This is the white rear cover of a guide robot's torso, 200 a year. Tools must stay cheap.

Heights are from the floor; depths are from the seam with the front cover, a vertical plane across the robot's middle. At the seam the covers match: hem at 352 mm, 426 mm wide, sides leaning in 2.2 degrees, top at 911 mm, corners R68.

Inside it clears a floor plate at 358 mm that reaches 206 mm back, and a top plate at 846 mm that reaches 149 mm. A collar, 140 mm wide with R55 corners, rises through the top and reaches 56 mm back. Side panels 190 mm wide straddle the seam from 503 mm upward, 387 mm long.

Two speakers with 56 mm cones sit at 780 mm, 45 mm either side of centre. A 120 × 70 mm board at 640 mm needs access. Three 16 mm controls go on one rear corner at 822, 786 and 488 mm. Stay within 230 mm of the seam.

A cover over half a metre high, needed 200 times a year, suits vacuum forming: one simple tool, then routing. I use ABS, 3 mm thick after forming, painted white.

The shape has to leave the tool backwards. The sides therefore close by 2.6 degrees toward the back, the top falls by 6 degrees, and the large R68 corners keep the sheet from thinning most just there. It still thins everywhere: the tool, closed 30 mm below the hem, has about 0.58 m² of surface over an opening of 0.24 m², so the sheet stretches to 2.4 times its area. A 3 mm sheet would end at about 1.25 mm on average; a 3 mm wall takes a sheet of about 7 mm. At the hem the back stands 215 mm from the seam, just clear of the floor plate. It leans in by 6 degrees and still passes the top plate by about 11 mm.

Every opening is cut afterwards. The router cuts the notches for collar and side panels and a 180 × 130 mm hatch in front of the board, large enough for a hand. Each speaker gets 61 holes of 4 mm, which open about a third of its cone and leave the wall in one piece. The controls' three 16.2 mm holes are drilled in a jig, square to the rounded corner.

CAD program (FreeCAD, mm):

```python
"""Torso rear. Drawn facing -y, half a turn about z from its place on the robot, whose front is -y.

z = 0 is the floor and y = 0 the seam. Left and right are as seen from the robot's front,
so the controls' holes in the right rear corner lie at -x here.
"""

import math
import FreeCAD as App
import Part
from FreeCAD import Vector

WALL = 3  # formed ABS covers
SEAM = 1.2
PAST = 16  # a forming tool runs on so far past the parting
PLAN_DRAFT = 2.6  # the covers narrow toward front and back
HEM_Z, SHOULDER_Z = 352, 911
TORSO_HALF_W, TORSO_HALF_D, TORSO_R = 213, 215, 68  # at the hem
SIDE_LEAN, BACK_LEAN, TOP_FALL = 2.2, 6, 6
PANEL_Z0, PANEL_L, PANEL_W, PANEL_TOP_R, PANEL_LOW_R = 503, 387, 190, 85, 16
PANEL_SET = 198
PANEL_TILT = 5.5
STOP_Z, POWER_Z, SOCKET_Z, FITTING_ANGLE, FITTING_D = 822, 786, 488, 19, 16  # on the right rear corner
HATCH_Z = 640
HATCH = (180, 130)
HATCH_R = 12
COLLAR_W = 140
COLLAR_FRONT = -168
COLLAR_BACK = 56
COLLAR_R = 55
COLLAR_TOP = 914
SPEAKER_X = 45
SPEAKER_Z = 780
SIDES = (-1, 1)


def sin(degrees):
    return math.sin(math.radians(degrees))


def cos(degrees):
    return math.cos(math.radians(degrees))


def tan(degrees):
    return math.tan(math.radians(degrees))


def room(x0, x1, y0, y1, z0, z1):
    """A box between these limits."""
    return Part.makeBox(x1 - x0, y1 - y0, z1 - z0, Vector(x0, y0, z0))


def side_x(y, z):
    """The torso's outer side face."""
    return TORSO_HALF_W - (z - HEM_Z) * tan(SIDE_LEAN) - abs(y) * tan(PLAN_DRAFT)


def chest_y(z):
    return (z - HEM_Z) * tan(BACK_LEAN) - TORSO_HALF_D


def torso_body(wall=0):
    """Half of the torso, facing -y, as one solid; with a wall, the room inside it. It runs on below the hem."""
    faces = [
        (Vector(0, -TORSO_HALF_D, HEM_Z), Vector(0, -1, tan(BACK_LEAN))),
        (Vector(0, 0, SHOULDER_Z), Vector(0, -tan(TOP_FALL), 1)),
    ]
    faces += [(Vector(s * TORSO_HALF_W, 0, HEM_Z), Vector(s, -tan(PLAN_DRAFT), tan(SIDE_LEAN))) for s in SIDES]
    torso = room(-250, 250, -250, PAST, HEM_Z - 30, SHOULDER_Z + 30)
    for point, outward in faces:
        outward.normalize()
        place = App.Placement(point - outward * wall, App.Rotation(Vector(0, 0, 1), outward))
        waste = room(-1000, 1000, -1000, 1000, 0, 400)
        torso = torso.cut(waste.transformed(place.toMatrix()))
    edges = [e for e in torso.Edges if e.CenterOfMass.y < 0 and e.CenterOfMass.z > HEM_Z]
    return torso.makeFillet(TORSO_R - wall, edges)


def corner_frame(z):
    """On the axis of the torso's right corner: its origin, x and y there, where -y is the outer face's normal."""
    def centre(h):
        y = chest_y(h) + TORSO_R / cos(BACK_LEAN)
        return Vector(side_x(y, h) - TORSO_R / cos(SIDE_LEAN) / cos(PLAN_DRAFT), y, h)
    up = (centre(z + 1) - centre(z)).normalize()
    y_dir = Vector(0, cos(BACK_LEAN), -sin(BACK_LEAN))
    return centre(z), y_dir.cross(up), y_dir


def fitting_plane(z):
    """A point on the torso's right rear corner and the normal outward, in the rear shell as drawn."""
    origin, x_dir, y_dir = corner_frame(z)
    out = x_dir * cos(FITTING_ANGLE) - y_dir * sin(FITTING_ANGLE)
    point = origin + out * TORSO_R
    return Vector(-point.x, point.y, point.z), Vector(-out.x, out.y, out.z)


def drill(shape, points, normal, d, depth):
    """Holes into the face that the points lie on."""
    return shape.cut([Part.makeCylinder(d / 2, depth, p, normal * -1) for p in points])


def panel_notch(side):
    """The opening for a side panel, square to the opposite wall; its x runs up."""
    length = PANEL_L * cos(PANEL_TILT + SIDE_LEAN)
    width = PANEL_W + 2 * SEAM
    notch = Part.makeBox(length + 2 * SEAM, width, 100, Vector(0, side * -0.8 - width / 2, 0))
    low = [e for e in notch.Edges if e.BoundBox.ZLength > 99 and e.CenterOfMass.x < 1]
    notch = notch.makeFillet(PANEL_LOW_R, low)
    top = [e for e in notch.Edges if e.BoundBox.ZLength > 99 and e.CenterOfMass.x > length]
    notch = notch.makeFillet(PANEL_TOP_R, top)

    out = Vector(side, tan(PLAN_DRAFT), -tan(SIDE_LEAN)).normalize()
    up = (Vector(0, 0, 1) - out * out.z).normalize()
    place = App.Placement(
        Vector(side * PANEL_SET, 0, PANEL_Z0) - out * 60,
        App.Rotation(up, out.cross(up), out, "ZXY"),
    )
    return notch.transformed(place.toMatrix())


def collar_notch():
    z = COLLAR_TOP - 50
    inset = -0.5 - (COLLAR_TOP - z) * tan(1)
    half_w = COLLAR_W / 2 - inset
    notch = room(-half_w, half_w, -COLLAR_BACK + inset, -COLLAR_FRONT - inset, z, z + 60)
    return notch.makeFillet(COLLAR_R - inset, [e for e in notch.Edges if e.BoundBox.ZLength > 59])


GRILLE_D, GRILLE_PITCH = 4, 6  # a third of each cone is open
GRILLE = [
    (
        s * SPEAKER_X + GRILLE_PITCH * ring * cos(60 * k / max(ring, 1)),
        SPEAKER_Z + GRILLE_PITCH * ring * sin(60 * k / max(ring, 1)),
    )
    for s in SIDES
    for ring in range(5)
    for k in range(max(6 * ring, 1))
]
FITTINGS = [fitting_plane(z) for z in (STOP_Z, POWER_Z, SOCKET_Z)]


def hatch_opening():
    w, h = HATCH
    opening = room(-w / 2, w / 2, -TORSO_HALF_D, -TORSO_HALF_D + 60, HATCH_Z - h / 2, HATCH_Z + h / 2)
    return opening.makeFillet(HATCH_R, [e for e in opening.Edges if e.BoundBox.YLength > 59])


shell = torso_body().cut(torso_body(WALL))
shell = shell.common(room(-300, 300, -300, -SEAM / 2, HEM_Z, SHOULDER_Z))
for s in SIDES:
    shell = shell.cut(panel_notch(s))
shell = shell.cut(collar_notch())
shell = shell.cut(hatch_opening())

grille_y = chest_y(SPEAKER_Z) - 10
shell = drill(shell, [Vector(x, grille_y, z) for x, z in GRILLE], Vector(0, -1, 0), GRILLE_D, 20)
for point, out in FITTINGS:
    shell = drill(shell, [point + out], out, FITTING_D + 0.2, WALL + 4)

result = shell
Part.show(result)
```
